One copy is the lengthwise steering shaft of a toy rover. The other is the crossbar of its camera head.

- The steering shaft lies between two faces 54.2 mm apart. From the front face, it turns in 5 mm holes, 8.8 mm long, centred at 4.6, 31.6 and 40.6 mm.
- It carries an 18-tooth pinion centred at 22.6 mm, and a bevel gear from 49.6 to 53.9 mm. Both have cross-shaped holes, 4.86 mm over slots 1.86 mm wide, with small ribs that narrow the slots to 1.74 mm.
- Fingers put up to 0.15 N m through it from bevel gear to pinion. The bevel teeth push sideways with 27 N, about 9 mm beyond the last bearing's land.
- The crossbar carries light gears with the same holes, out to both ends of a head 54 mm wide.
- Gears are pushed on by hand. 200,000 a year.

Stiffness settles the material. The section is a cross, 4.8 mm over arms 1.8 mm thick, which the gears' holes fix. Its torsion constant is only about 15 mm⁴. Over the 23 mm between the gears, 0.15 N m twists glass-filled nylon by 150 × 23 / (2,000 × 15) = 0.12 rad, about 7°. Plain nylon, at roughly a quarter of the stiffness, would wind up by some 26°, and the steering would feel like rubber.

Bending is 27 N × 9 mm = 243 N mm on 7.5 mm³, or 32 MPa, which the filled grade carries.

The shaft is 54 mm long, which leaves 0.2 mm between the end faces. Both ends have a 0.4 mm bevel to find the holes. The mould parts through one pair of arms and fills from an end, so the fibres lie along the shaft.

CAD program (FreeCAD, mm):

```python
"""Axle 54."""

import FreeCAD as App
import Part
from FreeCAD import Vector

PITCH = 9
AXLE_D, AXLE_ARM = 4.8, 1.8
LEAD_IN = 0.4


def turned(points):
    """A body of revolution about x through points (x, r)."""
    outline = [Vector(x, r, 0) for x, r in points]
    face = Part.Face(Part.makePolygon(outline + outline[:1]))
    return face.revolve(Vector(0, 0, 0), Vector(1, 0, 0), 360)


length = 6 * PITCH

r = AXLE_D / 2
wide = AXLE_D + 1
flat = Part.makeBox(length, wide, AXLE_ARM, Vector(0, -wide / 2, -AXLE_ARM / 2))
upright = Part.makeBox(length, AXLE_ARM, wide, Vector(0, -AXLE_ARM / 2, -wide / 2))
cross = flat.fuse(upright).removeSplitter()

blank = turned([(0, 0), (0, r - LEAD_IN), (LEAD_IN, r), (length - LEAD_IN, r), (length, r - LEAD_IN), (length, 0)])
# the seam of the turned faces lies between two arms
blank.rotate(Vector(0, 0, 0), Vector(1, 0, 0), 45)

result = cross.common(blank).removeSplitter()
Part.show(result)
```
